Design the shaft that carries a small boat's rudder blade and turns it from inside the hull.

Heights are from the lower end of the bearing tube:

- Plain bushes for a 20 mm shaft at 0 to 20 and 205 to 225 mm; a lip seal runs at about 230 mm.
- Tiller hub, 20 mm bore, from 236 to 266 mm, with a 6 x 6 x 25 key. A set screw opposite the key, at 251 mm, carries the rudder's weight.
- A retaining collar of 20 mm bore, from -12 to -2 mm.
- An angle sensor's coupling, 8 mm bore, starts at 270 mm and takes up to 13 mm of shaft.
- The wooden blade, up to 26 mm thick, reaches from about -16 to -446 mm and is bonded on in two halves.
- Side load 410 N at -223 mm; steering torque 20 N m.
- Salt water; two a year.

Bending just above the blade governs. The blade is too thin to swallow a round 20 mm bar and keep useful wood on each side, so the bar is milled to a 14 mm tang, which also stops it turning in the wood. At the top of the flats, 410 N x 0.208 m = 85 N m acts on about 544 mm³: near 160 MPa, inside the yield of 316. The flats end in a 6 mm radius so that the stress does not gather in a sharp corner.

The tang reaches down to -190 mm, well into the blade. Above it the bar is ground to 19.95 mm for bushes and seal.

A round-ended keyway 3.5 mm deep takes the tiller's key. Opposite, a flat 8 mm high gives the set screw a ledge, so the rudder cannot slip down. The head is turned to an 8 mm spigot, 14 mm long, for the sensor's coupling.

The model, in FreeCAD:

```python
"""Rudder stock, upright on the z axis. The lower end of the bearing tube, from which the brief counts heights, lies at z = 780."""

import FreeCAD as App
import Part
from FreeCAD import Vector

STEERING_SHELF = 1000
STOCK_D, STOCK_PLAY, STOCK_FOOT, STOCK_TOP = 20, 0.05, 590, 1062
SPIGOT_D, SPIGOT_L = 8, 14  # on its head, for the potentiometer's coupling
TANG_T, TANG_TOP, TANG_R = 14, 771, 6  # the flats run out in a radius; 410 N on the blade gives 160 MPa there
STOCK_FLAT, STOCK_FLAT_W = 9, 8  # seat of the set screw by which the rudder hangs
TUBE_FOOT = 780
TUBE_HEAD = 14
TUBE_L = STEERING_SHELF + TUBE_HEAD - TUBE_FOOT
THRUST_T = 2
TILLER_H = 30
TILLER_Z = TUBE_FOOT + TUBE_L + THRUST_T
KEY_W = 6
KEY_L = 25
KEY_DEPTH = 3.5
ACTUATOR_Z = TILLER_Z + TILLER_H / 2


def block(x0, x1, y0, y1, z0, z1):
    return Part.makeBox(x1 - x0, y1 - y0, z1 - z0, Vector(x0, y0, z0))


def half_section(outside, inside=None):
    """Half the section of a turned piece, from its (radius, z) lines, both listed from the same end."""
    inside = inside or [(0, outside[0][1]), (0, outside[-1][1])]
    points = [Vector(r, 0, z) for r, z in outside + inside[::-1]]
    return Part.Face(Part.makePolygon(points + points[:1]))


def slot(x, z, length, width):
    """Upright slot with round ends, on the plane at x and centred on height z."""
    r = width / 2
    low, high = z - length / 2 + r, z + length / 2 - r
    a, b = Vector(x, r, low), Vector(x, r, high)
    c, d = Vector(x, -r, high), Vector(x, -r, low)
    return Part.Face(Part.Wire([
        Part.LineSegment(a, b).toShape(),
        Part.Arc(b, Vector(x, 0, high + r), c).toShape(),
        Part.LineSegment(c, d).toShape(),
        Part.Arc(d, Vector(x, 0, low - r), a).toShape(),
    ]))


STOCK_R, STOCK_SHOULDER = (STOCK_D - STOCK_PLAY) / 2, STOCK_TOP - SPIGOT_L
STOCK_HEAD = [(STOCK_R, STOCK_SHOULDER - 1), (STOCK_R - 1, STOCK_SHOULDER), (SPIGOT_D / 2, STOCK_SHOULDER), (SPIGOT_D / 2, STOCK_TOP - 0.5), (SPIGOT_D / 2 - 0.5, STOCK_TOP)]

stock = half_section([(STOCK_R, STOCK_FOOT), *STOCK_HEAD]).revolve(Vector(0, 0, 0), Vector(0, 0, 1), 360)

for hand in (-1, 1):
    x = hand * (TANG_T + STOCK_D) / 2
    cheek = block(x - STOCK_D / 2, x + STOCK_D / 2, -STOCK_D, STOCK_D, 0, TANG_TOP)
    cheek = cheek.makeFillet(TANG_R, [e for e in cheek.Edges if e.BoundBox.YLength > STOCK_D])
    stock = stock.cut(cheek)

keyway = slot(STOCK_D / 2 - KEY_DEPTH, ACTUATOR_Z, KEY_L, KEY_W).extrude(Vector(KEY_DEPTH, 0, 0))
stock = stock.cut(keyway)
stock = stock.cut(block(-STOCK_D, -STOCK_FLAT, -STOCK_D, STOCK_D, ACTUATOR_Z - STOCK_FLAT_W / 2, ACTUATOR_Z + STOCK_FLAT_W / 2))

result = stock
Part.show(result)
```
